- Housing on top of a limit switch. It carries the roller arm's shaft and ends the arm's swing.
- Datum: centre of the flat neck below. On the neck lie an 18 x 1.5 mm O-ring in a groove and a guide plate, 17.7 mm across and 1.2 mm thick.
- Four 3 mm screws, 20 mm long, on an 18.4 mm square; at least 6 mm must enter the neck. It must fit facing four ways.
- Shaft: 8.94 mm, axis 7.9 mm up, from 20.9 mm forward to 9.8 mm back. Its seal, 9.5 mm forward, needs a 9 mm bore.
- Plunger crown under the shaft: 17.2 x 6.6 x 2 mm, top 1 mm above the axis, drops 3.4 mm.
- A 2.5 mm hardened pin, 5.5 mm forward, reaches 6.3 mm below the axis. Stop it at 60° each way under 4.2 N·m.
- The arm's hub turns 20.7 mm forward.
- Splashes and dust; 100,000 a year.

The stop decides the material. The pin bears at about 5.3 mm radius, so 4.2 N·m is 790 N on a seat of roughly 2.2 x 1.5 mm, or 240 MPa. That is too much for a moulded plastic, so the head is die-cast zinc, painted. Two lugs inside carry the seats, sunk 0.7 mm so that the pin lands on a surface and not a line.

The bore is reamed to 9 mm for the shaft and its seal. It is blind, stopping 10.7 mm behind the centre, so only the front needs sealing. A 12 mm nose lengthens the front bearing and ends 0.3 mm short of the arm's hub. Its mouth is flared to lead the O-ring in.

At 13.5 mm high, the head leaves 6.5 mm of screw for the neck. The 24 mm square leaves about 0.9 mm of wall outside the screw holes at the top. A 1.4 mm recess below clears the guide plate.

The model, in OpenSCAD:

```openscad
// Head.

$fn = 96;

DRAFT = 1;
FINE_DRAFT = 0.5;
PLAY = 0.15;
BODY_D = 24;
FRONT = -BODY_D / 2;
HEAD_W = 24;
HEAD_H = 13.5;
HEAD_CENTRES = 18.4;
AXIS_H = 7.9;
NOSE_D = 12;
BORE_D = 9;
BORE_END = 10.7;
ROOM_D = 18;
ROOM_W = 13.8;
ROOM_H = 11;
SWING = 60;
CAM_W = 6.9;
PIN_D = 2.5;
PIN_Y = -5.5;
PIN_SEAT = 0.7;
GUIDE_T = 1.2;
LEVER_FACE = -27.9;
LEVER_T = 1.9;
BRACKET_T = 1.52;
DISH_DEPTH = 3.8;
WEB_Y = LEVER_FACE + LEVER_T;
SHOULDER_Y = WEB_Y + DISH_DEPTH + BRACKET_T;
NOSE_Y = SHOULDER_Y + 0.3;

apex = (PIN_D / 2 - PIN_SEAT) / sin(SWING);
reach = HEAD_H * tan(SWING);

eps = 0.01;

// Round with drafted side, lengthened by over below its base
module drafted(d, h, taper, over = 0) {
    translate([0, 0, -over])
        cylinder(h = h + over, r1 = d / 2 + over * tan(taper), r2 = d / 2 - h * tan(taper));
}

// Drafted round, or a sector of it, with a fillet around its top
module post(r, h, taper, fillet, angle = 360, over = 0) {
    steps = 12;
    x = r - (h - fillet) * tan(taper) - fillet / cos(taper);
    rotate_extrude(angle = angle)
        polygon(concat(
            [[0, -over], [r + over * tan(taper), -over]],
            [for (i = [0:steps])
                let (a = taper + (90 - taper) * i / steps)
                [x + fillet * cos(a), h - fillet + fillet * sin(a)]],
            [[0, h]]
        ));
}

module body() {
    corner = HEAD_W / 2 - 0.5;
    hull()
        for (x = [-corner, corner], y = [-corner, corner])
            translate([x, y, 0])
                post(0.5, HEAD_H, FINE_DRAFT, 0.2);
}

module room() {
    r = ROOM_D / 2 - 0.1;
    corner_r = 1;
    corner_y = ROOM_W / 2 - corner_r;
    corner_x = sqrt(pow(r - corner_r, 2) - pow(corner_y, 2));
    side = atan2(corner_y, corner_x);
    hull() {
        for (x = [-corner_x, corner_x], y = [-corner_y, corner_y])
            translate([x, y, 0])
                post(corner_r, ROOM_H, DRAFT, 0.5, over = eps);
        for (a = [0, 180])
            rotate([0, 0, a - side])
                post(r, ROOM_H, DRAFT, 0.5, angle = 2 * side, over = eps);
    }
}

module recess() {
    drafted(ROOM_D, GUIDE_T + 0.2, DRAFT, over = eps);
}

module swing_room() {
    translate([0, 0, AXIS_H])
        rotate([90, 0, 0])
            linear_extrude(height = HEAD_W)
                polygon([[0, apex], [-reach, apex - HEAD_H], [reach, apex - HEAD_H]]);
}

module lugs() {
    lug_w = ROOM_W - CAM_W - PLAY;
    inset = 2 * ROOM_H * tan(DRAFT);
    difference() {
        translate([0, -ROOM_W / 2, ROOM_H + eps])
            rotate([180, 0, 0])
                linear_extrude(height = ROOM_H, scale = [1 - inset / ROOM_D, 1 - inset / lug_w])
                    square([ROOM_D, lug_w], center = true);
        swing_room();
        for (end = [-SWING, SWING])
            translate([0, PIN_Y, AXIS_H])
                rotate([0, end, 0])
                    translate([0, 0, -ROOM_D])
                        cylinder(h = ROOM_D, d = PIN_D);
    }
}

module nose() {
    translate([0, FRONT + 1, AXIS_H])
        rotate([90, 0, 0])
            drafted(NOSE_D, FRONT + 1 - NOSE_Y, DRAFT);
}

module bore() {
    translate([0, NOSE_Y, AXIS_H])
        rotate([-90, 0, 0]) {
            drafted(BORE_D, BORE_END - NOSE_Y, 0, over = eps);
            // lead-in for the O-ring
            drafted(BORE_D + 0.8, 1.8, 20, over = eps);
        }
}

module above() {
    translate([-3 * HEAD_W / 2, -3 * HEAD_W / 2, HEAD_H])
        cube([3 * HEAD_W, 3 * HEAD_W, HEAD_H]);
}

module screw_holes() {
    for (x = [-HEAD_CENTRES / 2, HEAD_CENTRES / 2], y = [-HEAD_CENTRES / 2, HEAD_CENTRES / 2])
        translate([x, y, HEAD_H])
            rotate([180, 0, 0])
                drafted(3.65, HEAD_H + eps, DRAFT, over = eps);
}

module head() {
    difference() {
        union() {
            // Cam room, recess for the guide plate, stop lugs with seats for the pin, nose and shaft bore
            difference() {
                body();
                room();
                recess();
            }
            lugs();
            nose();
        }
        bore();
        above();
        screw_holes();
    }
}

head();
```
